A field sprayer's boom is raised by an electric actuator that pushes up and rearward from below the frame. I need the piece that ties its lower end to the frame's rear member.

Datum is the actuator's lower pin; x runs forward, z up. The member is steel box section, 60 deep and 100 high, wall 4, corner radius 8. It runs across the machine and fills x 87 to 147, z 137 to 237. The actuator's fork takes a 12 mm tongue on a 12 mm pin, and its slot is 42 deep.

The push reaches 8 kN, leaning 16 to 39° rearward from vertical as the boom moves.

Ahead stands a plastic tank: rear wall at x = 130, top at z = 125, corner radius 40. It can shift 12 rearward. Its tray reaches x = 116 up to z = -30. Expect rain and spray. We build 20 a year.

The actuator's reaction pulls the foot down and forward, so the joint sees bending as well as pull. A 12 mm plate fits the fork directly. I cut it by laser from S355 and weld it to the member.

It lies against the member's back from z = 145 to 229, between the corner radii; at the lower one its square notch leaves a gap of up to 3.3, which the weld must fill. Alone, that strip is only 33 wide at the member's underside. With 8 kN at 39° it would see about 1,126 N m / 2,240 mm³ = 500 MPa, past yield.

So a heel hooks 52 under the member, up to the corner radius of its front wall, which is stiff. The worst section is now the throat under the heel, 60 wide: about 150 MPa. A 20 radius eases that corner.

The front edge stays at x = 112, 4 behind the tray. The heel rises at 45° and passes the tank's rounded corner with 14 to spare, or 6 when the tank has shifted. The eye has a radius of 22, well inside the fork's slot, and a 12.1 hole.

CAD program (OpenSCAD, mm):

```openscad
// Lift foot.
// Hooks under the rear member, with a heel that bears at the member's front wall; x and y are the robot's x and z from the actuator's pin.

$fn = 96;

RAIL_TUBE = [60, 100, 4, 8];
FRAME_END = 823;
FRAME_Z = 1187;
LIFT_FOOT = [-910, 1050];
LIFT_LUG_T = 12;
EYE_PIN = 12;
// the foot's front edge from the member's back, its heel's blunt end and throat
LIFT_FOOT_EDGE = 25;
LIFT_HEEL_END = 6;
LIFT_HEEL_R = 20;
LUG_R = 22;

back = -FRAME_END - LIFT_FOOT[0];
under = FRAME_Z - LIFT_FOOT[1];
top = under + RAIL_TUBE[1] - RAIL_TUBE[3];
front = back + LIFT_FOOT_EDGE;
heel = back + RAIL_TUBE[0] - RAIL_TUBE[3];
heel_low = under - LIFT_HEEL_END;
throat = [front, heel_low - (heel - front)];

// Points along an arc, from one angle to another.
function arc(centre, radius, from, to) =
    let (steps = ceil(abs(to - from) / 360 * $fn))
    [for (i = [0 : steps])
        let (a = from + (to - from) * i / steps)
        centre + radius * [cos(a), sin(a)]];

// The angle at which a line from the point touches a circle round the origin.
function touch(point, radius, side) =
    atan2(point[1], point[0]) + side * acos(radius / norm(point));

// A lug: anticlockwise through the points before, round an eye at the origin, and on through the points after.
module eye_outline(before, radius, after) {
    first = touch(before[len(before) - 1], radius, 1);
    last = touch(after[0], radius, -1) + 360;
    polygon(concat(before, arc([0, 0], radius, first, last), after));
}

module lift_foot() {
    // the heel rises from the throat at 45 degrees
    throat_centre = throat + LIFT_HEEL_R * [1, -tan(45 / 2)];
    difference() {
        linear_extrude(LIFT_LUG_T)
            eye_outline(
                [[heel, heel_low], [heel, under], [back, under], [back, top], [back - 28, top], [back - 40, 26]],
                LUG_R,
                concat([[front, -30]], arc(throat_centre, LIFT_HEEL_R, 180, 135))
            );
        cylinder(d = EYE_PIN + 0.1, h = 2 * LIFT_LUG_T + 2, center = true);
    }
}

lift_foot();
```
